Design the tie between the two feet of a sewing machine's stand; 300 a year. Each foot is a steel tube of 60 x 60 mm, 620 mm long. The two lie parallel, 891 mm apart between centres, with their undersides 105 mm above the floor. The tie's centre line crosses them 106 mm ahead of their mid-length, and it meets the tubes' undersides.

Its job is to keep the feet parallel while a machine of about 195 kg is rolled about. Reckon with a 300 N sideways push on a castor at the far end of a foot, 391 mm from the tie.

Stay at least 70 mm above the floor, and within the feet's outer faces, which are 951 mm apart. Castors and their brake pedals swing in a radius of 112 mm about points 25 mm from each tube end. The stand is welded and then coated.

The push tries to skew the feet, so the tie works mainly as a beam lying flat: 300 × 0.391 = 117 N·m. Width counts more than height.

I use a channel of 2 mm sheet, laser-cut and bent, 70 mm wide and 20 mm high, open downward. Its flat back lies against both tubes and is welded there. The two flanges sit at the edges, where they help most. The section modulus in that direction is about 4,000 mm³, so the stress is 117,000 / 4,000 = 29 MPa, low for mild sheet.

At 935 mm long it passes under both tubes and ends 8 mm inside their outer faces, which leaves a ledge for the weld. Its lower edge is 85 mm above the floor.

Eight slots of 64 x 9 mm run along the middle of the back. They lie on the neutral line of this bending and cost almost no strength.

CAD program (CadQuery, mm):

```python
"""Low rail, the tie between the feet, as it is mounted: x = 0 is midway between them, y = 0 the tie's centre line, z = 0 the tubes' undersides, 105 mm above the floor."""

import cadquery as cq

STAND_X = (-617, 334)
STAND_W = STAND_X[1] - STAND_X[0]
STAND_T = 2
LOW_RAIL_W = 70
LOW_RAIL_H = 20
LOW_SLOT = (64, 9)
LOW_SLOT_PITCH = 87

rail_length = STAND_W - 2 * 8
length, width = LOW_SLOT

inside = (
    cq.Workplane("XY", origin=(0, 0, -LOW_RAIL_H))
    .box(rail_length, LOW_RAIL_W - 2 * STAND_T, LOW_RAIL_H - STAND_T, centered=(True, True, False))
    .edges("|X and >Z")
    .fillet(STAND_T)
)

rail = (
    cq.Workplane("XY", origin=(0, 0, -LOW_RAIL_H))
    .box(rail_length, LOW_RAIL_W, LOW_RAIL_H, centered=(True, True, False))
    .edges("|X and >Z")
    .fillet(2 * STAND_T)
    .cut(inside)
)

slots = (
    cq.Workplane("XY")
    .rarray(LOW_SLOT_PITCH, 1, 8, 1)
    .slot2D(length, width)
    .extrude(-STAND_T)
)

result = rail.cut(slots)
```
